Ahead of each aileron, a wing's thin skin needs a closing wall between its upper and lower sides, so that the wing resists twist. Measured from the leading edge (y) and the flat underside (z):

- The foam core ends at y 111. The aileron's round nose comes to y 114.9 and must turn freely.
- The skin's inner faces lie at z 0.5 below, and above at z 11.55 at y 111, falling by about 11° toward the rear. Both are bonded to this wall.
- Each length fits between two ribs 156.5 mm apart.
- Wall, skin and nose enclose about 1,600 mm², which carries a twist of 0.7 N m.
- Two lengths per wing, 800 a year, and they should cost next to nothing.

The load is tiny. Twist gives a shear flow of 700 / (2 × 1,600) = 0.22 N/mm, or under 0.1 MPa across a 3 mm glue line. Cost and mass decide, not strength.

Spruce strip weighs about 2 g a length, takes epoxy well and is stiff along its grain. It is bought bevelled and only sawn to 156.5 mm, with no other work.

At 3 mm thick it offers the skin a usable bonding face and still stays 0.9 mm clear of the aileron. The front face is 10.8 mm high and the rear 10.2. This slope of 11° matches the upper skin and leaves about 0.2 mm for adhesive. All four lengths are alike, so there is one part to stock.

The model, in CadQuery:

```python
"""Rear spar. y runs aft from its front face and z up from its underside; in the wing these lie at y 111 and z 0.55."""

import cadquery as cq

REAR_SPAR_T = 3
HINGE_RIB_X = 602
HINGE_RIB_T = 3
SERVO_FRAME_X = (400, 444)
REAR_SPAR_L = HINGE_RIB_X - HINGE_RIB_T / 2 - SERVO_FRAME_X[1]

REAR_SPAR_SECTION = [(0, 0), (REAR_SPAR_T, 0), (REAR_SPAR_T, 10.2), (0, 10.8)]

result = cq.Workplane("YZ").polyline(REAR_SPAR_SECTION).close().extrude(REAR_SPAR_L)
```
